Please design the front leg of a push handle for a 300 kg workshop cart. There are two handles per cart, so 300 legs a year.

Heights count from the top of the foot plate that the leg is welded to. A 30 mm square tube runs level to the rear from the leg's top, its centreline at 801 mm. That corner must be closed, with no end for hoses to catch on. A tie is welded to the rear face at 376 mm.

M6 bolts pass sideways through the leg at 219 and 273 mm, to tabs outside it, and at 511 and 565 mm, to a plate inside it. The faces of tabs and plate are 30 mm apart across the cart. Someone shoving the cart over a door sill puts 200 N fore and aft on each handle's top.

Tabs and plate leave 30 mm, so the leg is 30 mm square S235 tube. Above the top bolt it stands free for 801 − 565 = 236 mm, and 200 N there gives 47 N m. With a 2 mm wall and rounded corners the section modulus is 1,865 mm³ and the stress 25 MPa, so a thicker wall would only add weight.

The four 6.6 mm bolt holes go through the side walls at mid-width. For a fore-and-aft push that is the neutral axis, so they cost almost no strength.

The top is sawn at 45° to meet the level tube in a closed mitre, with the long side at the front. The length is 801 mm on the centreline. The foot is cut square for its weld to the plate. Sawing and drilling are all it needs.

The model, in build123d:

```python
"""Front upright, lying along x with its foot at x = 0 and its front toward +y. The constants give heights above the floor; SHOE_Z is the top of the foot plate."""

from math import cos, radians, sin, tan
from typing import NamedTuple
from build123d import *

DECK_Z = 185
TUBE, HEAVY_WALL, LIGHT_WALL = 30, 3, 2  # square tube of chassis, cabinet and handles
HANDLE_Y = 1243
HANDLE_BACK = 1440
HANDLE_TOP = 1005
HANDLE_KNEE_Y = 1310
TAB_T = 4
TAB_BOLT = 12
GRIP_SPAN = 140
RAIL_Z = 435
BAR_Z = 727
THREADS = {2.5: (0.45, 2.9, 4.5, 5.5), 3: (0.5, 3.4, 5.5, 6.72), 4: (0.7, 4.5, 7, 8.96), 5: (0.8, 5.5, 8.5, 11.2),
           6: (1, 6.6, 10, 13.44), 8: (1.25, 9, 13, 17.92), 16: (1.5, 17, 24, 0), 20: (1.5, 21, 30, 0)}
Y = Vector(0, 1, 0)
Z = Vector(0, 0, 1)
CUT = Mode.SUBTRACT


def outline(points, plane=Plane.XY, chamfered=False):
    """A face through corner points. A third number rounds that corner; in a turned section it chamfers it, and a negative one rounds it."""
    ends, flat = [], [Vector(*p[:2]) for p in points]
    for k, p in enumerate(flat):
        size = points[k][2] if len(points[k]) > 2 else 0
        a, b = (flat[k - 1] - p).normalized(), (flat[(k + 1) % len(flat)] - p).normalized()
        half = radians(a.get_angle(b)) / 2
        if not size:
            ends.append((p,))
        elif chamfered and size > 0:
            ends.append((p + a * size, p + b * size))
        else:
            back = abs(size) / tan(half)
            ends.append((p + a * back, p + (a + b).normalized() * abs(size) * (1 / sin(half) - 1), p + b * back))
    edges = []
    for corner, following in zip(ends, ends[1:] + ends[:1]):
        if len(corner) > 1:
            edges.append(Edge.make_three_point_arc(*corner) if len(corner) == 3 else Edge.make_line(*corner))
        if (corner[-1] - following[0]).length > 1e-6:
            edges.append(Edge.make_line(corner[-1], following[0]))
    face = Face(Wire(edges))
    return plane * (face if face.normal_at().Z > 0 else -face)


def half_section(points):
    """(radius, z) corners of a turned piece."""
    return outline(points, Plane.XZ, chamfered=True)


def both(size, middle=0):
    return middle - size / 2, middle + size / 2


def polar(r, angle, z=0):
    return Vector(r * cos(radians(angle)), r * sin(radians(angle)), z)


class Drilling(NamedTuple):
    """One hole, from its mouth along its axis."""

    at: Vector
    along: Vector
    d: float
    depth: float
    blind: bool = False
    thread: float = 0
    thread_depth: float = 0
    sink: float = 0
    bore: tuple = ()
    reamed: bool = False


def clearance(at, along, m, depth, sink=0, bore=0):
    return Drilling(Vector(at), along, THREADS[m][1], depth, sink=sink, bore=(THREADS[m][2] + (1 if m > 3 else 0.5), bore) if bore else ())


def drill(holes):
    """Cuts the holes; threads stand at their major diameter."""
    tools = []
    for h in holes:
        r = (h.thread or h.d) / 2
        points = [(0, 1), (r, 1)]
        if h.sink:
            points = [(0, 1), (h.sink / 2 + 1, 1), (r, r - h.sink / 2)]
        if h.bore:
            points = [(0, 1), (h.bore[0] / 2, 1), (h.bore[0] / 2, -h.bore[1]), (r, -h.bore[1])]
        if h.thread and h.blind:
            points += [(r, -h.thread_depth), (h.d / 2, -h.thread_depth)]
        points += [(h.d / 2, -h.depth), (0, -h.depth - 0.3 * h.d)] if h.blind else [(r, -h.depth - 0.8), (0, -h.depth - 0.8)]
        tools.append(Plane(h.at, z_dir=-h.along) * Solid.revolve(half_section(points), 360, Axis.Z))
    add(tools, mode=CUT)


class Tube(NamedTuple):
    """A length of rectangular tube along x from 0, with its mitres and holes."""

    length: float
    wall: float = HEAVY_WALL
    w: float = TUBE
    mitres: tuple = (0, 0)
    holes: tuple = ()


SHOE_Z = DECK_Z + TAB_T
RAIL_BOLTS, BAR_BOLTS = (both(TUBE + 2 * TAB_BOLT, z) for z in (RAIL_Z, BAR_Z))
HANDLE_PATH = [Vector(0, HANDLE_Y, SHOE_Z), Vector(0, HANDLE_Y, HANDLE_TOP - TUBE / 2), Vector(0, HANDLE_KNEE_Y, HANDLE_TOP - TUBE / 2),
               Vector(0, HANDLE_BACK, HANDLE_TOP - TUBE / 2 - HANDLE_BACK + HANDLE_KNEE_Y), Vector(0, HANDLE_BACK, SHOE_Z)]


def handle_tube(k):
    length, mitres = (HANDLE_PATH[k + 1] - HANDLE_PATH[k]).length, (0, 45, 22.5, 22.5, 0)
    holes = [Drilling(Vector(x, side * TUBE / 2, 0), -Y * side, d, LIGHT_WALL) for x in both(GRIP_SPAN, length / 2) for side, d in ((1, 7), (-1, 12)) if k == 2]  # the grip's screws go in through the wider ones
    holes += [clearance((z - SHOE_Z, 0, TUBE / 2), -Z, 6, TUBE) for z in RAIL_BOLTS + BAR_BOLTS if k == 0]
    return Tube(length, LIGHT_WALL, mitres=(-mitres[k], mitres[k + 1]), holes=holes)


tube = handle_tube(0)

with BuildPart() as piece:
    with BuildSketch(Plane.YZ.offset(-TUBE)):
        RectangleRounded(tube.w, TUBE, tube.wall + 1)
        RectangleRounded(tube.w - 2 * tube.wall, TUBE - 2 * tube.wall, 1, mode=CUT)
    extrude(amount=tube.length + 2 * TUBE)
    for x, mitre, keep in zip((0, tube.length), tube.mitres, (Keep.TOP, Keep.BOTTOM)):
        split(bisect_by=Plane((x, 0, 0), z_dir=polar(1, -mitre)), keep=keep)
    if tube.holes:
        drill(tube.holes)

result = piece.part
```
